In a 10 in electronic drum pad, this ring holds up the stretched head: a woven mesh is pulled down over its top edge, 30 mm above the flat flange on which it stands. The outside must suit standard 10 in heads (250 to 252 mm), and the foot sits inside a ridge of 252.4 mm inside diameter, over a radial key 3 mm wide and 2 mm high that stops it from turning. At the rack clamp, flange and ridge are cut away over a width of 53 mm, and the ring bridges this gap 0.4 mm above the clamp's steel cover. Six tension rods press it down with 1,200 N in all and sticks add 50 N at any point; it is used indoors, and 40,000 are made a year.

The load is small for a full ring: 1,200 N on a 3 mm wall round a 247 mm circle is about 0.5 MPa. Over the gap at the clamp the wall is a beam 30 mm high and 53 mm long: the mesh's 1.55 N/mm and a 50 N stroke bend it with 1,210 N mm at most, which is 2.7 MPa. Injection-moulded ABS carries that easily, so the shape follows the mesh and the mould.

The top is a full half-round of 1.5 mm radius, because the mesh slides over it at every tuning. The mould parts at the foot and on the inside below the edge, which keeps the parting line away from the mesh. Both faces lean one degree the same way, so the wall stays 3 mm thick while the outside grows from 250 mm at the top to 251 mm at the foot. Both ends stay within the standard range, and the foot drops into the ridge with a gap of 0.7 mm. A slot 3.8 mm wide and 2.4 mm high clears the key by 0.4 mm on each side and above.

CAD program (CadQuery, mm):

```python
"""Shell ring, drawn at its place in the pad: the flange on which it stands is at z = 38."""

from math import radians, tan
import cadquery as cq

WALL = 3
DRAFT = 1
SLOPE = tan(radians(DRAFT))
FLANGE_Z = 38
RIDGE_R = 126.2
RIDGE_W = 1.3
KEY_W, KEY_H, KEY_PLAY, KEY_ANGLE = 3, 2, 0.4, -90  # keeps the shell from turning
SHELL_R, EDGE_Z = 125, 68  # the bearing edge for a standard 10 inch head


def taper(x0, x1, y0, y1, z0, z1, draft=DRAFT):
    """A block that has these sizes at z0 and narrows toward z1."""
    inset = abs(z1 - z0) * tan(radians(draft))
    return (
        cq.Workplane("XY", origin=((x0 + x1) / 2, (y0 + y1) / 2, z0))
        .rect(x1 - x0, y1 - y0)
        .workplane(offset=z1 - z0)
        .rect(x1 - x0 - 2 * inset, y1 - y0 - 2 * inset)
        .loft(ruled=True)
    )


def shell_key(play):
    key = taper(
        SHELL_R - 2 * WALL, RIDGE_R + RIDGE_W / 2,
        -KEY_W / 2 - play, KEY_W / 2 + play,
        FLANGE_Z, FLANGE_Z + KEY_H + play,
        5,
    )
    return key.rotate((0, 0, 0), (0, 0, 1), KEY_ANGLE)


lean, z = (EDGE_Z - FLANGE_Z) * SLOPE, EDGE_Z - WALL / 2
shell = (
    cq.Workplane("XZ")
    .moveTo(SHELL_R, z)
    .lineTo(SHELL_R + lean, FLANGE_Z)
    .lineTo(SHELL_R + lean - WALL, FLANGE_Z)
    .lineTo(SHELL_R - WALL, z)
    .threePointArc((SHELL_R - WALL / 2, EDGE_Z), (SHELL_R, z))  # bearing edge
    .close()
    .revolve(360, (0, 0, 0), (0, 1, 0))
    .cut(shell_key(KEY_PLAY))
)

result = shell
```
